An aileron servo sits in a pocket under a drone's starboard wing, with its arm sticking out through the skin. A cover closes the pocket and shields the arm.

Datum: middle of the cover on the wing's lower skin; x outboard along the aileron's hinge, y forward, in mm.
- The seat is a recess 58.6 square and 1.1 deep. The cover may stand 0.2 proud of the skin. Tape 0.1 thick holds it to the recess's floor, and peels when the servo is changed.
- Arm, rod and clip need x = 8 to 17. The arm's pivot is at y = -10, inside the wing. Its tip reaches about 8.5 below the skin and swings from y = -20 to 0.
- A 2 mm pushrod leaves aft, about 7 below the skin.
- The aircraft lands on grass and flies at up to 120 km/h: low drag, nothing for grass to catch from ahead.
- Full sun.
- 1,000 a year.

The cover carries only air and grass, so a thin shell does. ASA stands the sun, and injection moulding gives the plate and its blister in one shot, about 1.2 mm thick throughout.

The plate is 58 mm square, which leaves 0.3 mm of gap on each side in its seat. The blister is centred on x = 13, over arm, rod and clip together. Inside, it is 12.6 mm wide at the bottom and 10.5 mm deep, so the arm's tip clears it by about 2 mm.

Its front rises as a ramp from y = 21.7, where it leaves the plate's face, to y = -4. Air and grass slide over it instead of meeting a step. From there it stays at full depth to the rear edge, where it is open, so the pushrod can leave and move. The sides lean by 1 mm over the height, and the open end and leaning walls let it leave the mould without a slide.

The model, in CadQuery:

```python
"""Right servo cover. z points up into the wing, from the plate's outer face, which lies 0.2 below the skin."""

import cadquery as cq

LEVER_U = -4
COVER = (58, 58, 1.2)
COVER_U = -16


def cover_blister(half, deep, start, end, past):
    middle = -COVER_U + LEVER_U + 1
    floor = [(middle + half - 1, end, -deep), (middle - half + 1, end, -deep), (middle - half + 1, -4, -deep), (middle + half - 1, -4, -deep)]
    mouth = [(middle + half, end, past), (middle - half, end, past), (middle - half, start, past), (middle + half, start, past)]
    return cq.Solid.makeLoft([cq.Wire.makePolygon([cq.Vector(*p) for p in points], close=True) for points in (floor, mouth)], True)


def cover_room():
    return cover_blister(7.3, 10.5, 21.5, -COVER[1] / 2 - 3, COVER[2] + 0.1)


def make_right_servo_cover():
    """A plate with a blister over the servo arm, open aft for the pushrod."""
    wide, long, thick = COVER
    return (
        cq.Workplane("XY")
        .box(wide, long, thick, centered=(True, True, False))
        .edges("|Z")
        .fillet(2)
        .union(cq.Workplane(obj=cover_blister(8.5, 11.7, 23, -long / 2, 0.6)))
        .cut(cq.Workplane(obj=cover_room()))
    )


result = make_right_servo_cover()
```
